This is the rear section of a palletizing robot's forearm: it swings on the elbow and is pulled at its tail by a link with up to 12,250 N m about the elbow. From the elbow axis, x forward along the forearm, it sits on a 70 mm pin between spacers at z ±102; the tail pivot is at (−472, −54), where a link eye 76 mm wide turns on a 50 mm pin with a 50 × 80 × 20 bearing on each side, inner faces 63 mm from the middle; the front beam joins at x 440 with six M12 bolts at y −10, 75 and 160, z ±80. The supporting arm's ear begins at z 111, five leads enter from below near the elbow and go on into the beam, and 300 are wanted yearly. The link stays parallel to the arm, which the controller keeps 32 to 153° from the forearm. On the far side a levelling lever turns on the same pin, from z −103 outward. The eye of its front rod, 90 mm across and between z −58 and −13 with its cap, stands at (−320, 232) when the forearm hangs plumb, and comes lower if the forearm overruns.

The tail's pull sets the load: 12,250 N m at the elbow, or 26 kN where the link stands square to the 475 mm lever. With the arms opened to 153° the link acts on only 166 mm, so the same moment takes 74 kN at the tail's bearings; 66 kN of it runs along the box, 130 mm below its middle. Pull and bending together make about 17 MPa behind the elbow, where the square pull makes 20. A hollow box carries that and hides the leads, so I sand cast it in ductile iron round a core.

The box is 180 mm wide and 213 deep, with walls of 11 to 12 mm. At the leads' window ahead of the elbow, where the bottom wall is cut, stress is about 30 MPa. The sides stay 21 mm clear of the arm's ear, and only the elbow's bosses reach out to ±102.

At the tail a 94 mm slot lets the link's eye in. The two sides hold the bearings and end at z ±93, and their seats are ground in line so that both bearings share one axis. The elbow's bore is reamed and honed.

The front flange is 194 mm wide and milled flat. It has two 12 mm pin holes for location, so the bolts need only clamp.

CAD program (FreeCAD, mm):

```python
"""Forearm root."""

import math
import FreeCAD as App
import Part
from FreeCAD import Vector

UP, DOWN = (0, 0, 1), (0, 0, -1)
HUB = "hub"  # marks a point of an outline as the centre of a round end
DRAFT = 1
LEAD_IN = 0.8
G_QUARTER = 13.16  # pipe thread G 1/4, ISO 228
PITCH = {3: 0.5, 4: 0.7, 5: 0.8, 6: 1, 8: 1.25, 10: 1.5, 12: 1.75, G_QUARTER: 1.337, 16: 2, 18: 1, 20: 2.5, 22: 1.5, 24: 2, 25: 1.5, 30: 2}
HOUSING = 0.03


def polar(radius, angle, about=(0, 0)):
    return (about[0] + radius * math.cos(math.radians(angle)), about[1] + radius * math.sin(math.radians(angle)))


def circle_of(count, pcd, start=0, about=(0, 0)):
    return [polar(pcd / 2, start + 360 * k / count, about) for k in range(count)]


def grid_of(xs, ys):
    return [(x, y) for x in xs for y in ys]


def rectangle(x0, x1, y0, y1, r):
    return [(x0, y0, r), (x1, y0, r), (x1, y1, r), (x0, y1, r)]


FOREARM_ANGLE = -49.5
CRANK, CRANK_ANGLE = 475, 137
TAIL = polar(CRANK, CRANK_ANGLE - FOREARM_ANGLE)
CLAMP_HALF, CLAMP_SCREWS = 48, [(0, -40), (0, 40)]


class Pivot:
    """One side of a fork. The bearings stand back to back: washers on the pin's ends clamp cones, shims, spacers and eye, and tie the fork's ears together."""

    def __init__(self, bearing, seal, lip, spacer, cage, sunk, cap, screws):
        self.bearing = bearing
        self.seal = seal
        self.lip = lip  # the bore behind the seal
        self.spacer = spacer  # the diameter that meets the cone, and the length
        self.cage = cage  # room between seal and cup
        self.sunk = sunk  # the bearing, under the fork's face
        self.cap = cap
        self.screws = screws  # the cap's: size and pitch circle

    @property
    def inner(self):
        """From the eye's face to the bearing."""
        return self.spacer[1] + SHIM

    @property
    def outer(self):
        return self.inner + self.bearing[2]

    @property
    def face(self):
        return self.outer + self.sunk


SHIM = 1
SMALL = Pivot((50, 80, 20), (58, 72, 8), 64, (56, 24), 4, 10, (114, 12), (8, 96))
LARGE = Pivot((70, 110, 25), (80, 100, 10), 88, (78, 26), 5, 4, (168, 16), (10, 140))
LINK_EYE = 38
ROOT_EYE = 102
FORK_FACE = LINK_EYE + SMALL.face
TINE = (47, 90)
ROOT_HALF, ROOT_WALL, JOINT_X = 90, 11, 440  # width and wall
ROOT = [(*TAIL, 58, HUB), (-388, -70, 20), (-338, -99, 16), (-290, -73, 16), (-272, -30, 25), (-80, -30, 30), (0, 0, 70, HUB), (82, -24, 30),
        (JOINT_X - 6, -24, 13), (JOINT_X - 6, 183, 13), (-371, 183, 30), (-520, 122, 14)]
ROOT_ROOM = [(-378, -18, 14), (-78, -18, 8), (-62, 60, 50), (62, 60, 50), (80, -12, 8), (408, -12, 14), (408, 171, 14), (-366, 171, 20), (-378, 165, 8)]
ROOT_SLOT = -396
ROOT_RELIEF = (rectangle(-362, -278, 150, 205, 8), -66)  # the front rod's eye dips into it if the forearm overruns
ROOT_FLANGE, ROOT_PORT = rectangle(410, JOINT_X + 20, -34, 190, 8), rectangle(380, 520, 12, 140, 10)
ROOT_ENTRY = Vector(115, -27, 0)  # where the leads go in
ROOT_PAD = [(-400, 4, 10), (-237, 18, 10), (-237, 150, 10), (-400, 150, 10)]
ROOT_EYE_BOLT = (-272, 98)
ROOT_CLAMPS = [(-500, 108), (-369, 115), (364, 128)]  # tooling holes
JOINT_HALF = 97
JOINT_BOLTS, JOINT_DOWELS = grid_of((-10, 75, 160), (-80, 80)), [(18, 80), (134, -80)]


def tangents(circles):
    """The straight from each circle (x, y, signed radius) to the next."""
    runs = []
    for (ax, ay, ar), (bx, by, br) in zip(circles, circles[1:] + circles[:1]):
        heading = math.atan2(by - ay, bx - ax) - math.asin((br - ar) / math.hypot(bx - ax, by - ay))
        way, left = Vector(math.cos(heading), math.sin(heading), 0), Vector(-math.sin(heading), math.cos(heading), 0)
        runs.append((Vector(ax, ay, 0) - left * ar, Vector(bx, by, 0) - left * br, way, left))
    return runs


def outline(path, inset=0.0):
    """A wire, counter-clockwise, of rounded corners (x, y, r) and round ends (x, y, r, HUB)."""
    runs = tangents([(p[0], p[1], p[2] if HUB in p else 0) for p in path])
    circles = []
    for p, before, after in zip(path, runs[-1:] + runs, runs):
        radius = p[2] if HUB in p else math.copysign(p[2], before[2].cross(after[2]).z)
        centre = Vector(p[0], p[1], 0)
        if HUB not in p:
            centre = centre + (before[3] + after[3]) * (radius / (1 + before[2].dot(after[2])))
        circles.append((centre.x, centre.y, radius - inset))
    runs, edges = tangents(circles), []
    for run, after, (x, y, radius) in zip(runs, runs[1:] + runs[:1], circles[1:] + circles[:1]):
        middle = Vector(x, y, 0) - (run[3] + after[3]).normalize() * radius
        edges += [Part.LineSegment(run[0], run[1]).toShape(), Part.Arc(run[1], middle, after[0]).toShape()]
    return Part.Wire(edges)


def slab(path, z0, z1, parting=0.0, edge=0.0, draft=DRAFT):
    """An outline extruded from z0 to z1, with draft away from the parting and rounded outer edges."""
    start = min(max(parting, z0), z1)
    sections = [outline(path, abs(z - parting) * math.tan(math.radians(draft))).translated(Vector(0, 0, z)) for z in sorted({z0, start, z1})]
    body = Part.makeLoft(sections, True, True)
    if edge:
        ends = [end for end in (z0, z1) if end != start]
        body = body.makeFillet(edge, [e for e in body.Edges if any(abs(e.CenterOfMass.z - end) < 0.01 for end in ends)])
    return body


def boss(at, d, z0, z1, draft=DRAFT):
    """A round boss, d across at z0, that narrows toward z1."""
    base, way = Vector(*at, z0), Vector(*(UP if z1 > z0 else DOWN))
    height = abs(z1 - z0)
    if draft:
        return Part.makeCone(d / 2, d / 2 - height * math.tan(math.radians(draft)), height, base, way)
    return Part.makeCylinder(d / 2, height, base, way)


def block(x0, x1, y0, y1, z0, z1):
    return Part.makeBox(x1 - x0, y1 - y0, z1 - z0, Vector(x0, y0, z0))


def half_section(profile):
    return Part.Face(Part.makePolygon([Vector(r, 0, z) for r, z in profile + profile[:1]]))


class Bore:
    """A machined hole: "drill", "ream", "tap" (d is the thread's size) or "seat" (a fitting counterbore, with a lead-in)."""

    def __init__(self, kind, at, along, d, depth, through=True):
        self.kind = kind
        self.at = at
        self.along = along
        self.d = d
        self.depth = depth
        self.through = through

    @property
    def pitch(self):
        return PITCH.get(self.d, 0)

    @property
    def lead(self):
        """The width of the cone at its mouth."""
        return {"ream": LEAD_IN, "seat": LEAD_IN}.get(self.kind, 0)

    @property
    def drill(self):
        return {"tap": round(self.d - self.pitch + 0.001, 1), "ream": self.d - 0.3}.get(self.kind, self.d)

    @property
    def drilled_depth(self):
        return self.depth + (0 if self.through else 3 * self.pitch if self.kind == "tap" else 0.5 if self.kind == "ream" else 0)


def bores(kind, d, depth, points, level, along=DOWN, through=True):
    """Holes at points of the plane that lies at level across their direction."""
    axis = [abs(v) for v in along].index(1)
    return [Bore(kind, (*p[:axis], level, *p[axis:]), along, d, depth, through) for p in points]


def cutters(holes):
    """What the holes take away, drill points and lead-ins included."""
    solids = []
    for h in holes:
        r, lead = h.d / 2, h.lead
        profile = [(0, -1), (r + lead, -1)] + [(r + lead, 0), (r, lead)] * (lead > 0)
        if h.through:
            profile += [(r, h.depth - lead), (r + lead, h.depth), (r + lead, h.depth + 1), (0, h.depth + 1)] if h.kind == "ream" else [(r, h.depth), (0, h.depth)]
        else:
            profile += [(r, h.depth)] + [(h.drill / 2, h.depth), (h.drill / 2, h.drilled_depth)] * (h.kind != "drill") + [(0, h.drilled_depth + 0.3 * h.drill)]
        solid = half_section(profile).revolve(Vector(0, 0, 0), Vector(0, 0, 1), 360)
        solid.Placement = App.Placement(Vector(*h.at), App.Rotation(Vector(0, 0, 1), Vector(*h.along)))
        solids.append(solid)
    return solids


def cap_taps(pivot, at, near, far, start=45):
    """Tapped holes for a pair of pivot caps."""
    size, points = pivot.screws[0], circle_of(4, pivot.screws[1], start, at)
    return bores("tap", size, 2 * size + 4, points, near, through=False) + bores("tap", size, 2 * size + 4, points, far, UP, False)


def fork_seats(pivot, at, near, far):
    """For each ear, from its face inward, the cup's seat and the seal's."""
    depth = pivot.face - pivot.inner
    return [[*bores("seat", pivot.bearing[1] - HOUSING, depth, [at], face, (0, 0, -side)),
             *bores("seat", pivot.seal[1], pivot.cage + pivot.seal[2], [at], face - side * depth, (0, 0, -side))] for side, face in ((1, near), (-1, far))]


def stepped(seats):
    """What the steps of one bore take away."""
    first, *others = cutters(seats)
    return first.multiFuse(others)


def clamp_holes(points, near, far, depth):
    """Tooling holes for the screws of the machining plate, drilled from both sides."""
    return bores("drill", 9, depth, points, near) + bores("drill", 9, depth, points, far, UP)


class CableEntry:
    """A faced pad with a window, for a split cable frame; its frame's -y points out of the wall."""

    def __init__(self, frame):
        self.frame = frame

    def pad(self):
        return slab(rectangle(-22, 22, -3, 12, 4), -CLAMP_HALF - 2, CLAMP_HALF + 2).translated(self.frame)

    def window(self):
        return slab(rectangle(-17, 17, -30, 30, 8), -32, 32, 0, 6).translated(self.frame)

    def facing(self):
        return block(-25, 25, -10, 0, -CLAMP_HALF - 5, CLAMP_HALF + 5).translated(self.frame)

    def taps(self):
        return [Bore("tap", (self.frame.x + x, self.frame.y, self.frame.z + z), (0, 1, 0), 6, 17) for x, z in CLAMP_SCREWS]


def fork_core(at):
    return boss(at, SMALL.lip, -FORK_FACE - 25, FORK_FACE + 25, 0)


ROOT_CABLES = CableEntry(ROOT_ENTRY)
ROOT_CLAMP_HOLES = clamp_holes(ROOT_CLAMPS, FORK_FACE, -FORK_FACE, FORK_FACE)
TAIL_SEATS = fork_seats(SMALL, TAIL, FORK_FACE, -FORK_FACE)
ROOT_HOLES = [*bores("ream", LARGE.bearing[0], 2 * ROOT_EYE, [(0, 0)], ROOT_EYE),
              *cap_taps(SMALL, TAIL, FORK_FACE, -FORK_FACE), *bores("tap", 12, 26, JOINT_BOLTS, JOINT_X, (-1, 0, 0), False),
              *bores("ream", 12, 14, JOINT_DOWELS, JOINT_X, (-1, 0, 0), False), *bores("tap", 12, FORK_FACE - ROOT_HALF + ROOT_WALL, [ROOT_EYE_BOLT], FORK_FACE),
              *ROOT_CABLES.taps()]


def root_body():
    body = slab(ROOT, -ROOT_HALF, ROOT_HALF, 0, 8)
    parts = [ROOT_CABLES.pad()]
    parts.append(slab([(min(x, JOINT_X + 4), y, r) for x, y, r in ROOT_FLANGE], -JOINT_HALF, JOINT_HALF, 0, 3))
    for s in (-1, 1):
        parts.append(boss(TAIL, SMALL.cap[0] - 2, s * (ROOT_HALF - 10), s * FORK_FACE))
        parts.append(boss((0, 0), 92, s * (ROOT_HALF - 1), s * ROOT_EYE, 3))
        parts.append(slab(ROOT_PAD, *sorted((s * (ROOT_HALF - 1), s * FORK_FACE)), s * (ROOT_HALF - 1), 0, 20))
    return body.multiFuse(parts).removeSplitter()


def root_room():
    """The hollow, the slot of the tail and the cable ways."""
    room = slab(ROOT_ROOM, ROOT_WALL - ROOT_HALF, ROOT_HALF - ROOT_WALL, 0, 5)
    parts = [slab(rectangle(-600, ROOT_SLOT, -170, 240, 10), -TINE[0], TINE[0], 0, 6)]
    parts += [slab(rectangle(-420, -360, 30, 130, 10), -35, 35, 0, 6), slab(ROOT_PORT, -50, 50, 0, 6), ROOT_CABLES.window(), fork_core(TAIL)]
    parts.append(slab(ROOT_RELIEF[0], ROOT_RELIEF[1], 0, 0))
    return room.multiFuse(parts).removeSplitter()


root = root_body()
root = root.cut([root_room(), ROOT_CABLES.facing(), block(JOINT_X, JOINT_X + 20, -100, 250, -120, 120)]).removeSplitter()
root = root.cut([*map(stepped, TAIL_SEATS), *cutters(ROOT_HOLES + ROOT_CLAMP_HOLES)]).removeSplitter()

result = root
Part.show(result)
```
